Two aluminium plates in a robot's tool head must be held apart, so that valves fit between them.
- The facing sides of the plates are 150 mm apart and must stay parallel.
- There are four supports, on a rectangle of 216 × 156 mm. Each centre lies 17 mm from the plates' edges.
- M8 screws come through both plates. They stand 18 mm out of the upper one and 9 mm out of the lower one.
- Below hang a gripper and its load. Allow 200 N sideways, 668 mm below the lower plate's upper side.
- The head rides on a fast wrist, so keep it light.
- Workshop air, some oil.
- 1,200 pieces a year.

At the posts' middle the side force makes a moment of 200 × 0.743 = 149 N m. Over the 156 mm spacing, two pairs share it as push and pull, about 480 N a post. In sway each post bends with 50 N × 75 mm, which gives 4 MPa in a 22 mm bar. Strength is no issue, so I take light aluminium 6061-T6.

The diameter comes from the thread and the seat: 22 mm leaves 7 mm round an M8 and stays 6 mm inside the plates' edges.

The bar is bought bright and keeps its skin. Only the ends are faced, to 150 mm, because equal lengths and square ends keep the plates parallel. Both ends get the same M8 thread, 20 mm deep. It takes the longer screw, and the post can be fitted either way up.

CAD program (FreeCAD, mm):

```python
"""Head post. z runs down from the upper plate's underside."""

import math

import FreeCAD as App
import Part
from FreeCAD import Vector

Z = Vector(0, 0, 1)
ORIGIN = Vector(0, 0, 0)
PITCH = 1.25  # M8
LEAD = 0.5  # lead-in chamfer of shafts and bores

PLATE = 16
LOWER_PLATE_Z = 182
POST_LENGTH = LOWER_PLATE_Z - 2 * PLATE
POST_D = 22
THREAD_D = 8
THREAD_DEPTH = 20


def tapped_hole():
    """The solid that a tapped hole takes away, from the origin up along z."""
    d = 6.8  # tap drill
    depth = THREAD_DEPTH + 2 * PITCH
    point_depth = d / 2 * math.tan(math.radians(20))
    thread = Part.makeCylinder(THREAD_D / 2, THREAD_DEPTH)
    drill = Part.makeCylinder(d / 2, depth)
    point = Part.makeCone(d / 2, 0, point_depth, Z * depth)
    return thread.multiFuse([drill, point]).removeSplitter()


post = Part.makeCylinder(POST_D / 2, POST_LENGTH)
rims = [e for e in post.Edges if isinstance(e.Curve, Part.Circle)]
post = post.makeChamfer(LEAD, rims)

upper_thread = tapped_hole()
lower_thread = upper_thread.mirror(Z * (POST_LENGTH / 2), Z)

result = post.cut(upper_thread).cut(lower_thread)
Part.show(result)
```
